We need the small door that closes the key compartment in the back of an ornamental, silver-plated box.

Take the hinge axis, which is level, as datum. The opening is 36.3 mm wide and ends 16.3 mm above the axis. Along its top runs a ledge for the door's back to shut against. The ledge begins 15.3 mm above the axis, and its face lies 0.4 mm inside the axis.

The hinge has three barrels, each 2 mm in diameter and 12 mm long, with 0.1 mm between them. The middle one carries the door. The outer two belong to the case, and the door must swing past them. The case's outer face lies 0.55 mm outside the axis; stay within it.

A catch tooth 1 mm thick is attached to the door's back, 13 mm from the middle and 10.9 to 13.2 mm above the axis. It lets go at about 3 N, pulled by a fingernail. The outside should carry some ornament. 300 a year.

The door is flat, so I cut it by laser from 0.8 mm nickel silver. That solders well to hinge and tooth, and stays pale where the plating wears.

With its back on the ledge, the outer face lies 0.4 mm outside the axis, 0.15 mm below the case's face. The sheet is 35.9 mm wide, which leaves 0.2 mm at each side. It is 15.1 mm high and starts on top of the middle barrel, so it ends 0.2 mm under the opening's top and overlaps the ledge by 0.8 mm.

Beside the 12 mm that sit on the middle barrel, the lower edge is cut back by 0.25 mm, so that it passes the fixed barrels.

A nick 6 mm wide and 0.7 mm deep in the top edge is meant for the fingernail. It stops 0.1 mm above the ledge's lower edge, so no hole shows. With a square edge a nail can't hook in, because the ledge lies right behind it: with friction of 0.3 it would have to press down with 10 N to pull with 3 N. So the nick's lower edge has a 45° bevel from the back, 0.5 mm deep in the middle. There a nail's edge finds 0.5 mm of room in front of the ledge, and on the slope it need press with only 3 × (1 − 0.3) / (1 + 0.3) = 1.6 N. The bevel leaves a lip at least 0.3 mm thick to pull on, which still hides the gap when seen straight on. A 90° countersink of 16.5 mm cuts it after the laser, with its axis 6 mm above the door's top edge. The scrolls are engraved 0.3 mm deep and leave 0.5 mm of metal.

The model, in CadQuery:

```python
"""Key door, lying on its back. x runs along the hinge from the door's middle; y = 0 is the lower edge, 1 mm above the hinge axis; z = 0 is the back, 0.4 mm inside the axis, and z points out of the case."""

import math
import cadquery as cq


def polar(radius, angle, centre=(0, 0)):
    return (centre[0] + radius * math.cos(math.radians(angle)), centre[1] + radius * math.sin(math.radians(angle)))


def bearing(a, b):
    return math.degrees(math.atan2(b[1] - a[1], b[0] - a[0]))


DOOR_HINGE, DOOR_TOP, DOOR_T, KNUCKLE_D, KNUCKLE_L = (30.2, 12.3), 28.6, 0.8, 2, 12
DOOR_HALF = 1.5 * KNUCKLE_L + 0.15
VEIN = (0.16, 0.3)


def scroll(workplane, row, width):
    """The outline of a round-ended scroll along the arcs through a row of (x, y)."""
    middle = [cq.Edge.makeThreePointArc(*(cq.Vector(*p) for p in row[k:k + 3])) for k in range(0, len(row) - 2, 2)]
    ways = []
    for k in range(len(row)):
        if k % 2:
            tangent = middle[k // 2].tangentAt(0.5)
        elif k == 0:
            tangent = middle[0].tangentAt(0)
        elif k == len(row) - 1:
            tangent = middle[-1].tangentAt(1)
        else:
            tangent = middle[k // 2 - 1].tangentAt(1) + middle[k // 2].tangentAt(0)
        ways.append(bearing((0, 0), tangent.toTuple()))
    left, right = ([polar(width / 2, way + side, p) for p, way in zip(row, ways)] for side in (90, -90))
    rim = left + [polar(width / 2, ways[-1], row[-1])] + right[::-1] + [polar(width / 2, ways[0] + 180, row[0]), left[0]]
    outline = workplane.moveTo(*rim[0])
    for through, end in zip(rim[1::2], rim[2::2]):
        outline = outline.threePointArc(through, end)
    return outline.close()


DOOR_H = DOOR_TOP - DOOR_HINGE[1] - KNUCKLE_D / 2 - 0.2
DOOR_LINES = [[(1, 3), (4, 9), (10, 11), (14.5, 8.5), (14, 4.5), (11, 4), (10.5, 7)], [(2, 2), (8, 2.6), (16, 1.6)], [(1, 6), (1.6, 9), (3.4, 11.6)]]

knuckles = (
    cq.Workplane("XY")
    .pushPoints([(-KNUCKLE_L - 1, 0), (KNUCKLE_L + 1, 0)])
    .rect(KNUCKLE_L + 2, 0.5)
    .extrude(DOOR_T)
)
nick = cq.Workplane("XY").center(0, DOOR_H).ellipse(3, 0.7).extrude(DOOR_T)
countersink = cq.Workplane(obj=cq.Solid.makeCone(7.2, 6.2, 1, pnt=cq.Vector(0, DOOR_H + 6, 0)))

door = (
    cq.Workplane("XY")
    .rect(2 * DOOR_HALF - 0.4, DOOR_H, centered=(True, False))
    .extrude(DOOR_T)
    .cut(knuckles)  # clear of the fixed knuckles
    .cut(nick)  # nail nick
    .cut(countersink)  # countersunk from the back: the nail hooks behind the nick's lip
)

for row in DOOR_LINES:
    vein = scroll(cq.Workplane("XY", origin=(0, 0, DOOR_T - VEIN[1])), row, VEIN[0]).extrude(1)
    door = door.cut(vein).cut(vein.mirror("YZ"))

result = door
```
